We need 1,500 housings a year for mains parts behind a control panel. Datum: the centre of its cover's outer face.

The cover is 118 × 584 inside, 25 deep and 1 thick. Its 2.9 tapping screws enter 13 behind the datum: on each long side at 0 and ±273, and in the middle of top and bottom. A 6 × 3 sponge strip inside the cover's face is pressed to 2. The cabinet's front wall, 25 behind the datum, has an opening of 117.8 × 583.8. The housing is welded into it, and is earthed through the wall. A lagged hot vessel begins 85 behind.

Two rails, 104 long, have 4.2 tapping screws at ±45, at heights −60 and −179. The breaker's nose is 75.5 above its rail's seat and should stand about 7 out of the cover. A 22 mm buzzer faces back, 25 right, 30 up. Cables leave through the bottom, capillaries through the back 201 up, both in grommets for 20 mm holes.

The breaker sets the depth. For its nose to stand 6.7 mm proud, the rail's seat must lie 68.8 mm behind the cover's face. With 1.2 mm sheet the back is then at 70, which is 15 mm short of the vessel's lagging.

The housing is one tray of 304, laser cut and folded, 117.4 × 583.4 mm. It slides through the wall's opening with 0.2 mm a side and into the cover with 0.3. A weld to the wall holds and earths it. Its walls are 67 deep and end 3 mm behind the datum, which presses the strip to 2 mm.

The corners are closed. Walls that ended at the bends' notches, 2.4 mm short of the outline, would leave a slot 1.7 mm wide running back from the rim at each corner, and a spill that gets under the cover could pass the strip there and reach the mains parts. So each wall runs on by 1.2 mm at both ends, clear of the bend, and the walls meet edge to edge. The four corners are welded shut from the rim to the back. The weld also fills the 2.4 mm notch at each bend, which would otherwise stay open, and is dressed flush with walls, back and rim, so the housing still slides into place and the strip lies flat.

Eight 2.2 mm pilot holes take the cover's screws, and four of 3.3 mm the rails'. The cable hole in the bottom is centred 46 mm behind the datum, so the cables come out inside the cabinet. The buzzer's hole is 22.4 mm.

The model, in build123d:

```python
"""Chassis. The origin is the centre of its back's outer face, 70 behind the datum; seen from the front, x points right, y down and z to the rear."""

from build123d import *

CAB_T = 1
PILOT_29 = 2.2
PILOT_42 = 3.3
BOX_W = 120
BOX_H = 586
BOX_SCREWS, BOX_SCREW_D = (-273, 0, 273), 13
CHASSIS_W, CHASSIS_H, CHASSIS_D, CHASSIS_BACK, CHASSIS_T = BOX_W - 2 * CAB_T - 0.6, BOX_H - 2 * CAB_T - 0.6, 67, 70, 1.2
GAUGE_Y = 237
PRESSURE_Y = 165
BREAKER_Y = -179
RAIL_SCREW = 45
RELAY_Y = -60
GROMMET_D = 20
GROMMET_Z = 24
FEED_Y = (GAUGE_Y + PRESSURE_Y) / 2
BUZZER_AT = (25, 30)
BUZZER_D = 22


def rod(d, low, high):
    return Solid.make_cylinder(d / 2, high - low, Plane.XY.offset(low))


def folded(middle, t, length, plane=Plane.XY, both=False):
    """Sheet along a middle line, with an inside radius of one thickness at each bend."""
    with BuildPart() as sheet:
        with BuildSketch(plane):
            with BuildLine():
                FilletPolyline(*middle, radius=1.5 * t)
            trace(line_width=t)
        extrude(amount=length / 2 if both else length, dir=plane.z_dir, both=both)
    return sheet.part


def tray(w, d, h, t, notch=None):
    """Its face lies on z = 0 and its four walls hang down; the corners are notched."""
    with BuildPart() as sheet:
        for plane, across, along in ((Plane.XZ, w, d), (Plane.YZ, d, w)):
            side = (across - t) / 2
            add(folded([(-side, -h), (-side, -t / 2), (side, -t / 2), (side, -h)], t, along - 2 * (notch or 2 * t), plane, both=True))
    return sheet.part


CHASSIS_HOLES = [*[(x, -y, PILOT_42) for x in (-RAIL_SCREW, RAIL_SCREW) for y in (BREAKER_Y, RELAY_Y)], (0, -FEED_Y, GROMMET_D), (BUZZER_AT[0], -BUZZER_AT[1], BUZZER_D + 0.4)]


def box_screws(w, h, z):
    """The eight screws round the control box, pointing out of its walls."""
    return [*[Pos(s * w / 2, y, z) * Rot(Y=90 * s) for s in (1, -1) for y in BOX_SCREWS], *[Pos(0, s * h / 2, z) * Rot(X=-90 * s) for s in (1, -1)]]


def pierced(sheet, holes, face=Location(), depth=12):
    """The sheet with round holes (x, y, d) in one face."""
    with BuildPart() as plate:
        add(sheet)
        add([face * Pos(x, y) * rod(d, -depth / 2, depth / 2) for x, y, d in holes], mode=Mode.SUBTRACT)
    return plate.part


with BuildPart() as chassis:
    add(pierced(tray(CHASSIS_W, CHASSIS_H, CHASSIS_D, CHASSIS_T), CHASSIS_HOLES))
    with BuildSketch(Plane.XY.offset(-CHASSIS_D)):  # past the bends the walls run on until they meet, and a weld fills each corner
        with GridLocations(CHASSIS_W - 2 * CHASSIS_T, CHASSIS_H - 2 * CHASSIS_T, 2, 2):
            Rectangle(2 * CHASSIS_T, 2 * CHASSIS_T)
        Rectangle(CHASSIS_W - 2 * CHASSIS_T, CHASSIS_H - 2 * CHASSIS_T, mode=Mode.SUBTRACT)
    extrude(amount=CHASSIS_D - 2 * CHASSIS_T)
    with Locations((0, 0, -CHASSIS_T)), GridLocations(CHASSIS_W - 2 * CHASSIS_T, CHASSIS_H - 2 * CHASSIS_T, 2, 2):
        Box(2 * CHASSIS_T, 2 * CHASSIS_T, 2 * CHASSIS_T)  # the weld fills the notch at the bends too
    with Locations(*box_screws(CHASSIS_W, CHASSIS_H, BOX_SCREW_D - CHASSIS_BACK)):
        Cylinder(PILOT_29 / 2, 4 * CAB_T, mode=Mode.SUBTRACT)
    with Locations(Pos(0, CHASSIS_H / 2, -GROMMET_Z) * Rot(X=90)):
        Cylinder(GROMMET_D / 2, 4 * CAB_T, mode=Mode.SUBTRACT)

result = chassis.part
```
